The motor room in a foundry robot's shoulder is shut by a cast cover, and this piece seals the joint against dust, oil and splash at up to about 60 °C. The machined rim has corners at (-168, 0), (204, 0), (286, 148), (273, 438), (10, 438), (-150, 396), (-254, 316) and (-250, 156) mm, rounded to 24 mm, with a land 20 mm wide inside that line; the cover's flange has the same outline. Fifteen M6 screws stand on a line 8 mm inside the outline, spread evenly as 3, 1, 3, 2, 2, 1, 1 and 2 on the sides in that order, half a spacing from each side's ends, and 200 sets are needed a year.

The joint is flat and opened for service, so a loose sheet gasket does the job. I choose 2 mm NBR, which stands oil and this temperature, and count on 1.6 mm when tightened, a squeeze of 20%.

It follows the rim's outline with its 24 mm corners. The band is 18 mm wide on the 20 mm land, so its inner edge stays 2 mm back from the opening and does not hang into the room.

The holes are 6.6 mm for the M6 screws. They lie 8 mm from the outer edge, which leaves 4.7 mm of rubber outside each hole and 6.7 mm inside it, on the side that seals the room.

Laser cutting from sheet needs no die, which suits 200 a year of a piece this large.

CAD program (CadQuery, mm):

```python
"""Shoulder gasket."""

import cadquery as cq

Z = cq.Vector(0, 0, 1)


def inset(outline, by):
    """An anticlockwise outline with every side moved inward."""
    corners = []
    for a, b, c in zip(outline[-1:] + outline[:-1], outline, outline[1:] + outline[:1]):
        m, n = (Z.cross(cq.Vector(q) - cq.Vector(p)).normalized() for p, q in ((a, b), (b, c)))
        corner = cq.Vector(b) + (m + n) * (by / (1 + m.dot(n)))
        corners.append((corner.x, corner.y))
    return corners


def along(outline, counts):
    """Screw places on an outline: so many evenly spread on each side."""
    return [(a[0] + (b[0] - a[0]) * (k + 0.5) / n, a[1] + (b[1] - a[1]) * (k + 0.5) / n)
            for a, b, n in zip(outline, outline[1:] + outline[:1], counts) for k in range(n)]


CLEAR = {3: 3.4, 4: 4.5, 5: 5.5, 6: 6.6, 8: 9, 10: 11, 12: 13.5, 20: 24}
GASKET = 2
RIM_WIDTH = 20
RIM_OUTLINE = [(-168, 0), (204, 0), (286, 148), (273, 438), (10, 438), (-150, 396), (-254, 316), (-250, 156)]
RIM_SCREWS = along(inset(RIM_OUTLINE, 8), (3, 1, 3, 2, 2, 1, 1, 2))


def slab(outline, thickness, corner):
    """An outline with round corners, extruded upward."""
    return cq.Workplane("XY").polyline(outline).close().extrude(thickness).edges("|Z").fillet(corner)


corner = 24
width = RIM_WIDTH - 2

result = (
    slab(RIM_OUTLINE, GASKET, corner)
    .cut(slab(inset(RIM_OUTLINE, width), GASKET, max(corner - width, 4)))
    .faces(">Z").workplane(origin=(0, 0, 0))
    .pushPoints(RIM_SCREWS)
    .hole(CLEAR[6])
)
```
